Operators tap a 1.15 kg touch display on the front of a robot's tower, and this bracket holds it to the front face of a 30 mm wide upright steel tube. The middle of the display's back is 136 mm in front of that face and leans back by 4 degrees, with four M4 threads in a 75 mm square; a hard press can reach 50 N at the screen's side edge, 95 mm off centre. Cables climb between tube and display, 34 to 66 mm to the left of the centreline and 76 mm to the right, 28 to 48 mm in front of the tube, and the yearly need is 60.

Two arms far apart in height carry the display far better than one, so a single strip is bent into a U: forward from the tube, down the display's back, and back to the tube. It is 2 mm S235, laser-cut and welded on at both ends. Unequal bends of 86 and 94 degrees give the 4 degree lean.

The arms are 200 mm apart. The display's forward tilt is then partly taken as a pull in the upper one and a push in the lower. Its weight of 11.3 N still bends both flatwise, for they are parallel: with its centre some 150 mm in front of the tube, that is at most about 11.3 x 150 / 2 / (24 x 2² / 6) = 53 MPa, and S235 yields at 235 MPa. A press at the screen's edge twists the bracket with 50 x 0.095 = 4.75 N m. The two arms, 24 mm wide at the tube, take it edgewise at 4750 / (2 x 2 x 24² / 6) = 12 MPa.

At the display the strip is 96 mm wide, to take in the screw square. Toward the tube the arms narrow, which frees the way for the cables. Three 48 mm holes lighten the plate, and 5.5 mm screw holes let the display be lined up.

The part in OpenSCAD (millimetres):

```openscad
/*
Display bracket, drawn where it sits in the robot: z is up from the floor, x = 0 is the centreline, and the operator stands toward -y.
The tube is called the spine here; its front face is at y = -344.
*/

$fn = 96;

SKIN = 3;  // the tower's back wall, behind the tube
TOWER_Y = -520;
TOWER_Z = 640;
TOWER_REAR = -310;
TOWER_LEAN = 4;
TOWER_WALL = 3;
SCREEN_UP = 210;
SPINE_W = 30;
DISPLAY_DEEP = 22;
DISPLAY_SPAN = 200;
DISPLAY_W = 96;
VESA = 75;
CLEAR_4 = 4.5;
RIVET_NUT_HEAD = 1;
SHEET_T = 2;
BEND_R = 5;  // outside of the bends
FAR = 1200;  // a length that passes right through
eps = 0.01;

SPINE_BACK = TOWER_REAR - SKIN - RIVET_NUT_HEAD;
SPINE_FRONT = SPINE_BACK - SPINE_W;
DISPLAY_BACK = -TOWER_WALL - DISPLAY_DEEP;  // level below the tower's face

// [y, z] of a point on the display's back, v up the face
function display_back(v) = [
    TOWER_Y - DISPLAY_BACK * cos(TOWER_LEAN) + v * sin(TOWER_LEAN),
    TOWER_Z + DISPLAY_BACK * sin(TOWER_LEAN) + v * cos(TOWER_LEAN)
];

// x across, y up the face, z out toward the operator
module on_display_back() {
    translate([0, TOWER_Y, TOWER_Z])
        rotate([90 - TOWER_LEAN, 0, 0])
            translate([0, 0, DISPLAY_BACK])
                children();
}

module rod(d, start, end) {
    translate([0, 0, start])
        cylinder(d = d, h = end - start);
}

// The bracket's outer shape in y, z, running on past the spine's front
module display_loop() {
    high = display_back(SCREEN_UP + DISPLAY_SPAN / 2);
    low = display_back(SCREEN_UP - DISPLAY_SPAN / 2);
    polygon([
        [SPINE_FRONT + 20, high[1]],
        high,
        low,
        [SPINE_FRONT + 20, low[1]]
    ]);
}

module round_display() {
    intersection() {
        difference() {
            offset(r = BEND_R) offset(delta = -BEND_R) display_loop();
            offset(r = BEND_R - SHEET_T) offset(delta = -BEND_R) display_loop();
        }
        translate([SPINE_FRONT - 200, 0])
            square([200, FAR]);
    }
}

difference() {
    rotate([90, 0, 90])
        linear_extrude(height = DISPLAY_W, center = true)
            round_display();

    // the arms narrow to the spine, and cables pass beside them
    for (s = [-1, 1])
        linear_extrude(height = FAR)
            polygon([
                [s * 48, SPINE_FRONT - 100],
                [s * 12, SPINE_FRONT - 20],
                [s * 12, SPINE_FRONT + eps],
                [s * (48 + eps), SPINE_FRONT + eps],
                [s * (48 + eps), SPINE_FRONT - 100]
            ]);

    on_display_back() {
        // VESA screws
        for (x = [-VESA / 2, VESA / 2], y = [-VESA / 2, VESA / 2])
            translate([x, SCREEN_UP + y, 0])
                rod(CLEAR_4 + 1, -3, eps);

        for (v = [-62, 0, 62])
            translate([0, SCREEN_UP + v, 0])
                rod(48, -3, eps);
    }
}
```
